A technician pushes and pulls an 80 kg parts trolley by two handles, one on each side. Design one of them.

- It is welded to the front face of a steel upright, 40 mm wide, whose face is free between 140 and 1,057 mm above the floor.
- When the trolley is docked, the cabinet's front lies 239 mm ahead of that face. The trolley's top reaches 247 mm ahead, with its underside at 1,067 mm.
- The hand must have room in front of both, at a height between 750 and 1,050 mm.
- It may stand out no more than 450 mm from the upright.
- Up to 200 N in any direction in the handle's own plane.
- No open tube ends or sharp edges. 160 a year.

The hand has to be outside the cabinet, but the upright is deep inside, so the handle has long legs. One tube runs out from the upright at 1,010 mm, down through a sloping grip, and back at 778 mm. Both ends are welded shut against the upright.

The corners lie 293 and 370 mm out, and the outermost point after bending is 365. Between the bends, 150 mm of straight grip remains, its centreline 56 to 103 mm beyond the trolley's top.

The tube is 25 x 2 mm S235: a comfortable grip, and narrower than the upright. If one leg alone took 200 N at the grip, it would see about 200 x 327 / 770 = 85 MPa. Both bends have a 45 mm radius and lie in one plane, so a single bending tool makes them.

CAD program (build123d, mm):

```python
"""Trolley handle. z is the height above the floor. The upright's front face lies at y = -242, and the handle stands out from it toward -y."""

from functools import cache
from build123d import *

UPRIGHT = (40, 60)
UPRIGHT_Y = (-212, 32)
HANDLE_D, HANDLE_WALL, HANDLE_R, HANDLE_PATH = 25, 2, 45, ((-535, 1010), (-612, 778))
CUT = Mode.SUBTRACT


def handle_path():
    face = UPRIGHT_Y[0] - UPRIGHT[1] / 2
    (y0, z0), (y1, z1) = HANDLE_PATH
    return [(0, face, z0), (0, y0, z0), (0, y1, z1), (0, face, z1)]


@cache
def make_handle():
    with BuildPart() as handle:
        with BuildLine():
            FilletPolyline(*handle_path(), radius=HANDLE_R)
        with BuildSketch(Plane(handle_path()[0], z_dir=(0, -1, 0))):
            Circle(HANDLE_D / 2)
            Circle(HANDLE_D / 2 - HANDLE_WALL, mode=CUT)
        sweep()
    return handle.part


result = make_handle()
```
